At the back of a servo motor, 4,000 of these a year must carry the rear bearing, a brake and a resolver on one axis. From the joint with the housing, whose 95 js6 spigot is 2.5 long, the brake's back (80 across, recess 42 x 3, M4 at 30, 150 and 270° on a 71 circle) seats at 39. A 35 x 11 bearing starts at 37 with a 2 mm spring behind it, and the 36.83 resolver at 52.6. M3 clamps and M3 cover screws sit at 0 and 180° on 44 and 64 circles. Four M4 bolts pass at (±45, ±29), each pulling 4 kN. Leads leave over the brake at (23, 39.5) and (11, 41); earth needs an M4 at (0, 36). Keys for screws on a 130 circle must pass the corners. The bearing brings 415 N, the brake 6.9 N m. A cover keeps dirt out.

Bosses, lead way and bolt passages at 4,000 a year suit a die casting in A380. It is 54 mm long with a 3 mm back wall.

Register, brake seat, bearing bore and resolver seat are cut in one set-up, so they run in line. The brake centres on the outside of the bearing boss, which saves a separate spigot. A groove in the bearing bore takes an O-ring that keeps the floating ring from creeping. A 2.6 mm web separates the spring from the resolver's seat, which is 1.4 mm deep.

The roof is raised to 55 mm above the axis, which leaves more than 7 mm over the brake for the leads. The corners are notched to 34.5 mm from the centre planes for the keys. The bolt heads sit on steps at 46.5 mm, inside the bracket's length. The wall is thinned at the two lead holes, so that snap-in cord clamps can grip.

The part in CadQuery (millimetres):

```python
"""Rear bracket."""

import math
import cadquery as cq

REGISTER_PLAY = 0.07  # off the spigot that carries the brake
STOCK = 0.6
CAST_R = 1
LEAD_IN = 0.5
M3_CORE = 2.5
M4_CORE = 3.3
M4_CLEAR = 4.5
REAR_OD = 35
REAR_W = 11
REAR_BEARING_AT = 161
WAVE_HIGH = 2
CREEP_GROOVE_D = 37.5
CREEP_GROOVE_W = 2
CREEP_AT = REAR_BEARING_AT + REAR_W / 2
FLANGE_T = 11
TIE_X, TIE_Y = 45, 29
BOSS_D, RIB_W = 9, 3
HOUSING_L = 113
REAR_REGISTER_D = 95
BRACKET, BRACKET_FLAT, BRACKET_L, NOTCH_CHAMFER = 103, 69, 54, 5
BRACKET_AT = FLANGE_T + HOUSING_L
ROOF, RAMP_FOOT, RAMP_L = 55, 51, 7.5
PARTING, FRONT_DRAFT, REAR_DRAFT = 44, 0.7, 1.5
STEP, STEP_X, PAD_W = 46.5, 39.5, 48
BACK_WALL, ROOM_D, ROOM_DRAFT = 3, 92.5, 1.3
BAY_W, BAY_TOP, BAY_REACH, SIDE_BAY_H, TIE_CORE_D = 61, 48.5, 46.5, 47, 6.6
REGISTER_DEPTH, WAVE_SHOULDER_D = 3, 28
BEARING_BOSS_D, BOSS_HEIGHT, SMALL_BOSS_D = 44, 7, 6
BRAKE_TAP, BRAKE_CORE, SMALL_TAP, SMALL_DRILL = 8.2, 9.5, 8, 9
PHASE_HOLE, CONTROL_HOLE = (23, 39.5), (11, 41)  # each in a straight line with its leads' way past the brake
PHASE_BUSH, CONTROL_BUSH = (10, 9, 2, 13, 5.6, 14, 5), (8, 7.3, 1.6, 11, 4.8, 12, 3.8)  # strain relief bushings: hole, across its flats, thickest panel, head, head's height, length, cord
PANEL_MARGIN = 0.4  # the wall at a bushing lies between the die's halves, and may come so much thicker than drawn
EARTH_HOLE = (0, 36)
BRAKE_D = 80
BRAKE_BACK_AT = 163
BRAKE_PILOT_D, BRAKE_PILOT_L = 42, 3
BRAKE_CIRCLE = 71
FIXING_ANGLES = (30, 150, 270)
RESOLVER_D = 36.83
RESOLVER_SEAT = 1.4
RESOLVER_PLAY = 0.01
RESOLVER_LEAD_IN = 0.3
CLAMP_CIRCLE = 44
COVER_CIRCLE = 64


def polar(radius, angle):
    return radius * math.cos(math.radians(angle)), radius * math.sin(math.radians(angle))


def on_circle(diameter, angles):
    return [polar(diameter / 2, a) for a in angles]


def at_height(points, z):
    return [(x, y, z) for x, y in points]


TIE_HOLES = [(TIE_X, TIE_Y), (-TIE_X, TIE_Y), (-TIE_X, -TIE_Y), (TIE_X, -TIE_Y)]
FIXING_HOLES = on_circle(BRAKE_CIRCLE, FIXING_ANGLES)
CLAMP_HOLES = on_circle(CLAMP_CIRCLE, (0, 180))
COVER_HOLES = on_circle(COVER_CIRCLE, (0, 180))
BUSHES = [(PHASE_HOLE, PHASE_BUSH), (CONTROL_HOLE, CONTROL_BUSH)]


def level(z):
    """The workplane at height z."""
    return cq.Workplane("XY", origin=(0, 0, z))


def turned(points):
    """Half section through (r, z) points, revolved about z."""
    return cq.Workplane("XZ").polyline(points).close().revolve(360, (0, 0, 0), (0, 1, 0))


def hung(body, z):
    """A body that stands on height z, turned over to hang from it; its left and right are alike."""
    return body.rotate((0, 0, z), (0, 1, z), 180)


def spread(height, draft):
    """How far a drafted wall leans out over its height."""
    return height * math.tan(math.radians(draft))


def round_boss(place, diameter, foot, top, draft):
    """A round boss that widens from its foot to its top."""
    height = top - foot
    return cq.Solid.makeCone(diameter / 2, diameter / 2 + spread(height, draft), height, cq.Vector(*place, foot))


def at_each(points, tool):
    """Copies of a solid at (x, y, z) points."""
    return cq.Workplane("XY").pushPoints(points).eachpoint(lambda loc: tool.moved(loc))


def flatted_hole(diameter, flats, draft):
    """The room of a hole with two flats, which face +x and -x; it widens down from z = 0."""
    r, f, s = diameter / 2, flats / 2, spread(BACK_WALL, draft)
    slab = (
        cq.Workplane("XZ")
        .polyline([(-f, 0), (f, 0), (f + s, -BACK_WALL), (-f - s, -BACK_WALL)])
        .close()
        .extrude(diameter, both=True)
    )
    return turned([(0, 0), (r, 0), (r + s, -BACK_WALL), (0, -BACK_WALL)]).intersect(slab)


def notched_square(size, flat, top, chamfer):
    """Corners of a square whose four corners are notched for the key of the mounting screws."""
    a, f = size / 2, flat / 2
    b = f + chamfer
    return [
        (a, -f), (a, f), (b, f), (f, b), (f, top), (-f, top), (-f, b), (-b, f),
        (-a, f), (-a, -f), (-b, -f), (-f, -b), (-f, -a), (f, -a), (f, -b), (b, -f),
    ]


def tapped_hole(diameter, core, tapped, drilled):
    """The room of a blind tapped hole that runs down from z = 0, with the drill's point."""
    point = core / 2 * math.tan(math.radians(20))
    return turned([(0, 0), (diameter / 2, 0), (diameter / 2, -tapped), (core / 2, -tapped), (core / 2, -drilled), (0, -drilled - point)]).val()


def bracket_rooms():
    """The bracket's inside: room for the brake, a way for the leads under the roof, and bays that core the corners out."""
    round_room = cq.Sketch().circle(ROOM_D / 2)
    upright_bay = (
        cq.Sketch()
        .push([(0, (BAY_TOP - BAY_REACH) / 2)])
        .rect(BAY_W, BAY_TOP + BAY_REACH)
        .reset()
        .vertices()
        .fillet(4)
    )
    cross_bay = cq.Sketch().rect(2 * BAY_REACH, SIDE_BAY_H).vertices().fillet(4)
    rooms = [
        level(-STOCK)
        .placeSketch(outline)
        .extrude(BRACKET_L - BACK_WALL + STOCK, taper=ROOM_DRAFT)
        .faces(">Z")
        .edges()
        .fillet(CAST_R)
        .val()
        for outline in (round_room, upright_bay, cross_bay)
    ]
    return cq.Workplane("XY").newObject(rooms)


def bracket_casting():
    """The rear bracket as it leaves the die; z = 0 is its finished front face."""
    floor, seat_z = BRACKET_L - BACK_WALL, BRAKE_BACK_AT - BRACKET_AT
    mouth, bore, shoulder = seat_z - BRAKE_PILOT_L - STOCK, REAR_OD / 2 - STOCK, WAVE_SHOULDER_D / 2
    wave_z = REAR_BEARING_AT + REAR_W + WAVE_HIGH - BRACKET_AT - STOCK
    top = floor + 1  # the bosses reach into the back wall

    corners = notched_square(BRACKET, BRACKET_FLAT, ROOF, NOTCH_CHAMFER)
    outline = cq.Sketch().polygon([*corners, corners[0]]).vertices().fillet(1.2)
    front = hung(level(PARTING).placeSketch(outline).extrude(PARTING + STOCK, taper=FRONT_DRAFT), PARTING)
    casting = level(PARTING).placeSketch(outline).extrude(BRACKET_L - PARTING, taper=REAR_DRAFT).union(front)

    # ramp up to the roof
    rise = ROOF - RAMP_FOOT - 0.5
    casting = casting.cut(
        cq.Workplane("YZ")
        .polyline([(RAMP_FOOT - rise, -RAMP_L), (RAMP_FOOT + 2 * rise, -RAMP_L), (RAMP_FOOT + 2 * rise, 2 * RAMP_L)])
        .close()
        .extrude(BRACKET, both=True)
    )

    # steps for the heads of the tie bolts
    step_h = BRACKET_L - STEP + 1
    lean = spread(step_h, 2)
    square = cq.Sketch().rect(20 + 2 * lean, 20 + 2 * lean).vertices().fillet(3 + lean)
    step = hung(level(BRACKET_L + 1).placeSketch(square).extrude(step_h, taper=2), BRACKET_L + 1).val()
    step_x, step_y = STEP_X + 10, PAD_W / 2 + 10
    casting = casting.cut(at_each([(step_x, step_y), (-step_x, step_y), (-step_x, -step_y), (step_x, -step_y)], step))

    casting = casting.cut(bracket_rooms())

    # bearing boss
    casting = casting.union(cq.Workplane(obj=round_boss((0, 0), BEARING_BOSS_D, mouth, top, 2)))

    # posts for the brake
    post = round_boss((0, 0), BOSS_D, seat_z - STOCK, top, 2)
    casting = casting.union(
        cq.Workplane("XY")
        .polarArray(BRAKE_CIRCLE / 2, FIXING_ANGLES[0], 360, 3)
        .eachpoint(lambda loc: post.moved(loc))
    )

    # ribs from boss to wall
    rib_h = top - seat_z - 2
    lean = 2 * spread(rib_h, 2)
    ribs = (
        level(top)
        .polarArray((BEARING_BOSS_D + ROOM_D) / 4, FIXING_ANGLES[0], 360, 3)
        .rect((ROOM_D - BEARING_BOSS_D) / 2 + 1 + lean, RIB_W + lean)
        .extrude(rib_h, taper=2)
    )
    casting = casting.union(hung(ribs, top))

    # bosses for the clamps, the feedback housing and the earth screw
    boss_x = (CLAMP_CIRCLE + COVER_CIRCLE) / 4
    small_boss_d = SMALL_BOSS_D + 2 * spread(BOSS_HEIGHT + 1, 3)
    small_bosses = (
        level(top)
        .pushPoints([(boss_x, 0), (-boss_x, 0)])
        .slot2D((COVER_CIRCLE - CLAMP_CIRCLE) / 2 + small_boss_d, small_boss_d)
        .extrude(BOSS_HEIGHT + 1, taper=3)
    )
    casting = casting.union(hung(small_bosses, top))
    casting = casting.union(cq.Workplane(obj=round_boss(EARTH_HOLE, BOSS_D, floor - BOSS_HEIGHT, top, 3)))

    casting = (
        casting.faces("|Z")
        .filter(lambda f: abs(f.Center().z - floor) < 0.01)
        .edges()
        .filter(lambda e: math.hypot(e.positionAt(0.5).x, e.positionAt(0.5).y) < BRAKE_D / 2 + 1.5)
        .fillet(CAST_R)
    )

    casting = casting.cut(turned([
        (0, mouth), (bore + 0.3, mouth), (bore - 0.3, wave_z), (shoulder - 0.2, wave_z),
        (shoulder - 0.3, floor), (shoulder, BRACKET_L), (0, BRACKET_L),
    ]))
    tie_core = cq.Solid.makeCone(TIE_CORE_D / 2, M4_CLEAR / 2, STEP + STOCK)
    casting = casting.cut(at_each(at_height(TIE_HOLES, -STOCK), tie_core))

    # cored for M4
    screw_core = cq.Solid.makeCone(M4_CORE / 2 + 0.15, M4_CORE / 2 - 0.05, BRAKE_CORE + STOCK)
    casting = casting.cut(at_each([*at_height(FIXING_HOLES, seat_z - STOCK), (*EARTH_HOLE, floor - BOSS_HEIGHT)], screw_core))

    for place, (hole, flats, panel, *_) in BUSHES:  # the wall is thinned for each bushing's barb
        casting = casting.cut(flatted_hole(hole + 2, flats + 1.5, 4).translate((*place, BRACKET_L - panel + PANEL_MARGIN)))
        casting = casting.cut(flatted_hole(hole, flats, 3).translate((*place, BRACKET_L)))
    return casting


seat_z, c = BRAKE_BACK_AT - BRACKET_AT, LEAD_IN
mouth, wave_z = seat_z - BRAKE_PILOT_L + c, REAR_BEARING_AT + REAR_W + WAVE_HIGH - BRACKET_AT
pilot, bore, register, resolver = (BRAKE_PILOT_D - REGISTER_PLAY) / 2, REAR_OD / 2, REAR_REGISTER_D / 2, (RESOLVER_D + RESOLVER_PLAY) / 2

bracket = bracket_casting().intersect(
    cq.Workplane("XY").box(2 * BRACKET, 2 * BRACKET, BRACKET_L + 1, centered=(True, True, False))
)
bracket = bracket.cut(turned([  # register, seat and pilot of the brake, bearing seat
    (0, 0), (register + c, 0), (register, c), (register, REGISTER_DEPTH), (BRAKE_D / 2 + 1, REGISTER_DEPTH), (BRAKE_D / 2 + 1, seat_z),
    (pilot, seat_z), (pilot, mouth + c), (pilot - c, mouth), (bore + c, mouth), (bore, mouth + c), (bore, wave_z), (0, wave_z),
]))
bracket = bracket.cut(turned([  # seat of the resolver
    (0, BRACKET_L - RESOLVER_SEAT), (resolver, BRACKET_L - RESOLVER_SEAT), (resolver, BRACKET_L - RESOLVER_LEAD_IN),
    (resolver + RESOLVER_LEAD_IN, BRACKET_L), (0, BRACKET_L),
]))
bracket = bracket.cut(level(CREEP_AT - BRACKET_AT).circle(CREEP_GROOVE_D / 2).extrude(CREEP_GROOVE_W / 2, both=True))
bracket = bracket.cut(level(seat_z).pushPoints(FIXING_HOLES).circle(2).extrude(BRAKE_TAP))  # M4
bracket = bracket.cut(at_each(at_height(CLAMP_HOLES + COVER_HOLES, BRACKET_L), tapped_hole(3, M3_CORE, SMALL_TAP, SMALL_DRILL)))  # M3
bracket = bracket.cut(level(BRACKET_L).pushPoints([EARTH_HOLE]).circle(2).extrude(-(BACK_WALL + BOSS_HEIGHT + 1)))  # M4 through

result = bracket
```
